A spring inside a curved clasp tube needs something fixed to push against. The bore is 2.1 mm and follows a 6.1 mm centre-line radius. The spring is 1.9 mm outside, of 0.25 mm wire, and pushes with up to 2.1 N.

The abutment sits centred under an outside collar. Its spring face may stand no more than 0.8 mm from the collar's mid-plane, or the spring runs short of room.

The tube is plated after this piece is in, then rinsed, and later it meets soapy water every day. Liquid must not be trapped behind the abutment. The tube is hard and must not be softened. Make 2,000 a year, cheaply, since nobody sees it.

The piece has to block a spring but not water, so it is a short length of tube, sawn square. Brass C260 solders easily and takes the same plating as the tube round it.

It is 2.0 mm outside, which leaves 0.05 mm all round in the bore for solder. At 1.4 mm long, the bore's curve departs from a straight line by 1.4² / (8 × 6.1) = 0.04 mm, so the straight piece still goes in. Its spring face stands 0.7 mm from the collar's mid-plane.

A 0.4 mm wall leaves a 1.2 mm hole for rinsing and draining. The spring is 1.4 mm inside, so its end coil lands on the flat face.

Tin-silver solder holds it without softening the tube. With nearly 9 mm² of joint, 2.1 N is next to nothing.

The model, in CadQuery:

```python
"""Plug."""

import cadquery as cq

TUBE_D = 2.8
TUBE_WALL = 0.35
BORE = TUBE_D - 2 * TUBE_WALL
SOLDER_GAP = 0.05
COLLAR_W = 1.4
PLUG_D, PLUG_WALL, PLUG_L = BORE - 2 * SOLDER_GAP, 0.4, COLLAR_W

# The spring's abutment. It is hollow, so that the bore can be rinsed and drains
plug = (
    cq.Workplane("XY", origin=(0, 0, -PLUG_L / 2))
    .circle(PLUG_D / 2)
    .circle(PLUG_D / 2 - PLUG_WALL)
    .extrude(PLUG_L)
)

result = plug
```
